Someone in a hurry will hit the emergency stop on our picking cart with 300 N, so its support mustn't bend. Datum: cart middle (x), near axle (y), floor (z).

- **Stop box:** 68 mm square, its back at y 75, centred at x −325, z 640; two M4 screws from behind, 48 mm apart in x.
- **Laser scanner:** 80 mm wide, back also at y 75, middle x −270, foot at z 385; two M5 screws from behind at z 410, 56 mm apart, with a 12 mm cable gland between them.
- **Frame:** a rail's side face at x −195, z 475 to 505, takes M6 slot nuts at z 490, y 104 and 176. Another rail below tops out at z 385.
- **Hose:** 45 mm thick, crossing at z 512; keep x below −290 clear from z 485 to 540.

The slap pushes toward +y. Ten a year.

The devices face along the cart and the rail's side faces across it, so one plate with a single fold joins them. It is laser-cut from 6 mm mild steel, folded at a 6 mm inside radius, tumbled and coated.

The stop stands up and out from the fold, and the hose has to pass below it. That leaves a slanting neck about 72 mm wide. The slap acts 100 mm from it: 30,000 N mm / 435 mm³ = 69 MPa, against a yield of 235. At 3 mm the same slap would give four times that, 276 MPa, and the plate would stay bent.

The flange reaches back along the rail to two screws 72 mm apart, which take the moment of a hit 150 mm above them. Its lower edge is at z 390, clear of the rail below.

The gland hole is 16 mm, so the scanner goes on with its gland fitted. Free corners have a 6 mm radius.

CAD program (OpenSCAD, mm):

```openscad
// Stop plate.

$fn = 96;

BAR = 30;
FRAME_X = 180;
FRONT = 45;
RAIL_TOP = 505;
SCANNER = [80, 80, 95];
SCANNER_BASE = 50;
SCANNER_SCREWS = 56;
SCANNER_GLAND = [12, 14];
NEAR_SCANNER = [-270, 385];
STOP_BOX_SCREWS = 48;
NEAR_STOP = [-325, 640];
STOP_PLATE_T = 6;
STOP_PLATE_W = 76;
STOP_PLATE_NECK = -287;
STOP_FOLD_Z = [390, 545];
STOP_PLATE_SCREWS_Y = [104, 176];
STOP_PLATE_R = 6;
CLEAR_4 = 4.5;
CLEAR_5 = 5.5;
CLEAR_6 = 6.6;

FRAME_W = 2 * FRAME_X + BAR;

// the web's face, and where the bend begins and ends
STOP_FACE = FRONT + BAR;
STOP_FOLD_X = -FRAME_W / 2 - 2 * STOP_PLATE_T;
STOP_FOLD_Y = FRONT + BAR + 2 * STOP_PLATE_T;

function unit(v) = v / norm(v);

// The points of a corner's fillet, from the side of the corner before to that of the one after.
function fillet(before, here, after, r) =
    let (
        a = unit(before - here),
        b = unit(after - here),
        half = acos(a * b) / 2,
        centre = here + unit(a + b) * r / sin(half),
        start = here + a * r / tan(half) - centre,
        from = atan2(start[1], start[0]),
        turn = (180 - 2 * half) * sign(a[1] * b[0] - a[0] * b[1]),
        steps = ceil($fn * abs(turn) / 360)
    )
    [for (i = [0 : steps]) centre + r * [cos(from + turn * i / steps), sin(from + turn * i / steps)]];

// An outline; a corner with a third figure is rounded to that radius.
module outline(corners) {
    n = len(corners);
    xy = [for (c = corners) [c[0], c[1]]];
    polygon([
        for (i = [0 : n - 1])
            each len(corners[i]) > 2
                ? fillet(xy[(i + n - 1) % n], xy[i], xy[(i + 1) % n], corners[i][2])
                : [xy[i]]
    ]);
}

// In x and z. It carries the near end's stop button and aisle sensor, and its neck passes the hose.
module stop_web() {
    half = STOP_PLATE_W / 2;
    x = NEAR_STOP[0];
    z = NEAR_STOP[1];
    low = STOP_FOLD_Z[0];
    high = STOP_FOLD_Z[1];
    sensor = NEAR_SCANNER[0];
    foot = NEAR_SCANNER[1];
    outer = sensor - SCANNER[0] / 2;
    level = foot + SCANNER_BASE / 2;
    r = STOP_PLATE_R;

    difference() {
        outline([
            [STOP_FOLD_X, low],
            [STOP_FOLD_X, high],
            [STOP_FOLD_X - 6, high + 20, r],
            [x + half, z + half, r],
            [x - half, z + half, r],
            [x - half, z - half, r],
            [STOP_PLATE_NECK, high, r],
            [STOP_PLATE_NECK, foot + SCANNER[2], r],
            [outer, foot + SCANNER_BASE, r],
            [outer, low, r]
        ]);
        for (side = [-1, 1]) {
            translate([x + side * STOP_BOX_SCREWS / 2, z]) circle(d = CLEAR_4);
            translate([sensor + side * SCANNER_SCREWS / 2, level]) circle(d = CLEAR_5);
        }
        translate([sensor, level]) circle(d = SCANNER_GLAND[0] + 4);
    }
}

// In y and z. It is screwed to the side of the left top rail.
module stop_flange() {
    low = STOP_FOLD_Z[0];
    high = STOP_FOLD_Z[1];
    end = STOP_PLATE_SCREWS_Y[1] + BAR / 2;
    r = STOP_PLATE_R;

    difference() {
        outline([
            [STOP_FOLD_Y, low],
            [STOP_FOLD_Y + BAR, low, r],
            [end, RAIL_TOP - BAR, r],
            [end, RAIL_TOP, r],
            [STOP_FOLD_Y + 50, RAIL_TOP, r],
            [STOP_FOLD_Y + 10, high, r],
            [STOP_FOLD_Y, high]
        ]);
        for (y = STOP_PLATE_SCREWS_Y)
            translate([y, RAIL_TOP - BAR / 2]) circle(d = CLEAR_6);
    }
}

module bend() {
    rotate([0, 0, -90])
        rotate_extrude(angle = 90)
            translate([STOP_PLATE_T, 0])
                square([STOP_PLATE_T, STOP_FOLD_Z[1] - STOP_FOLD_Z[0]]);
}

union() {
    translate([0, STOP_FACE + STOP_PLATE_T, 0])
        rotate([90, 0, 0])
            linear_extrude(STOP_PLATE_T) stop_web();
    translate([-FRAME_W / 2 - STOP_PLATE_T, 0, 0])
        rotate([90, 0, 90])
            linear_extrude(STOP_PLATE_T) stop_flange();
    translate([STOP_FOLD_X, STOP_FOLD_Y, STOP_FOLD_Z[0]]) bend();
}
```
